The motor gear of a two-stage reducer. All positions are from the motor's mounting face, along its shaft. The shaft is 8 mm in diameter and ends at 35.6 mm. It has a 2 x 2 x 16 mm key from 8.75 to 24.75 mm, whose top is 4.8 mm from the axis. You drive a gear of 50 teeth, module 1.25, 20 degrees, profile shift -0.3, on a parallel shaft 40 mm away. Its teeth run from 8.05 to 17.55 mm.

The motor plate ends at 4.8 mm and the far plate begins at 33.3 mm. From 20.5 mm on, another gear passes 13.7 mm from your axis. The ratio is 14:50. The motor runs at up to 5,310 rpm and gives 0.45 N m lasting, 2.42 N m stalled. The gears are greased in a dry case. Two a year.

Fourteen teeth at 20 degrees would be undercut without a profile shift. I use +0.3, which also cancels the mating gear's -0.3 and keeps the 40 mm centres. The teeth are 11 mm wide and cover the other gear's 9.5 mm at both ends.

Stalled, a tooth carries 2.42 / 0.00875 = 277 N, so bending is mild; wear at motor speed is the reason for 16MnCr5 with case-hardened teeth. A 15 mm hub follows the teeth, for a total length of 19 mm. It is just under the 15.1 mm root diameter, so the hob runs out freely over it.

The hub takes an M3 set screw, a quarter turn from the key, to stop the pinion creeping along the shaft. The keyway lies under a tooth. The blank is turned, broached and hobbed, and the bore is ground after hardening to bring it back to 8 mm.

The part in CadQuery (millimetres):

```python
"""Pinion. Its toothed end is z = 0, 7.25 mm from the motor's mounting face; z runs toward the end of the shaft."""

import math
import cadquery as cq

LEAD_IN = 0.4
MODULE = 1.25
PRESSURE_ANGLE, BACKLASH = 20, 0.08
SMALL_TEETH = 14
SHIFT = 0.3
PINION_FACE = 11
PINION_LENGTH = 19
PINION_HUB_D = 15
PINION_SCREW_AT = 15
PINION_KEY = 2
PINION_KEYWAY_TOP = 5
PINION_SCREW, PINION_SCREW_TURN = 3, 90  # it bears on the shaft, beside the key, and is set in thread locker
MOTOR_SHAFT_D = 8


def polar(r, degrees):
    return r * math.cos(math.radians(degrees)), r * math.sin(math.radians(degrees))


def tip_radius(teeth, shift):
    return MODULE * (teeth / 2 + 1 + shift)


def gear_outline(teeth, shift):
    """Involute teeth, the first on +x."""
    alpha = math.radians(PRESSURE_ANGLE)
    base, tip, root = MODULE * teeth / 2 * math.cos(alpha), tip_radius(teeth, shift), MODULE * (teeth / 2 - 1.25 + shift)
    at_base = (math.pi / 2 + 2 * shift * math.tan(alpha) - BACKLASH / MODULE) / teeth + math.tan(alpha) - alpha

    def half(r):
        roll = math.acos(min(base / r, 1))
        return math.degrees(at_base - math.tan(roll) + roll)

    low = root + 0.35 * MODULE
    middle = (low + tip) / 2
    foot = (root, half(low) + math.degrees(0.25 * MODULE / root))
    step = 360 / teeth
    outline = cq.Workplane("XY").moveTo(*polar(foot[0], -foot[1]))
    for k in range(teeth):
        mid = k * step
        outline = (
            outline.lineTo(*polar(low, mid - half(low)))
            .threePointArc(polar(middle, mid - half(middle)), polar(tip, mid - half(tip)))
            .lineTo(*polar(tip, mid + half(tip)))
            .threePointArc(polar(middle, mid + half(middle)), polar(low, mid + half(low)))
            .lineTo(*polar(foot[0], mid + foot[1]))
        )
        if k < teeth - 1:
            outline = outline.lineTo(*polar(foot[0], mid + step - foot[1]))
    return outline.close()


def bore(d, length):
    """A bore that has a lead-in at both ends."""
    return (
        cq.Workplane("XZ")
        .polyline([
            (0, 0),
            (d / 2 + LEAD_IN, 0),
            (d / 2, LEAD_IN),
            (d / 2, length - LEAD_IN),
            (d / 2 + LEAD_IN, length),
            (0, length),
        ])
        .close()
        .revolve(360, (0, 0, 0), (0, 1, 0))
    )


hub = cq.Workplane("XY").circle(PINION_HUB_D / 2).extrude(PINION_LENGTH)
keyway = cq.Workplane("XY").box(PINION_KEYWAY_TOP, PINION_KEY, PINION_LENGTH, centered=(False, True, False))
screw = (
    cq.Workplane("YZ", origin=(0, 0, PINION_SCREW_AT))
    .circle(PINION_SCREW / 2)
    .extrude(PINION_HUB_D)
    .rotate((0, 0, 0), (0, 0, 1), PINION_SCREW_TURN)
)

result = (
    gear_outline(SMALL_TEETH, SHIFT)
    .extrude(PINION_FACE)
    .union(hub)
    .cut(bore(MOTOR_SHAFT_D, PINION_LENGTH))
    .cut(keyway)
    .cut(screw)
)
```
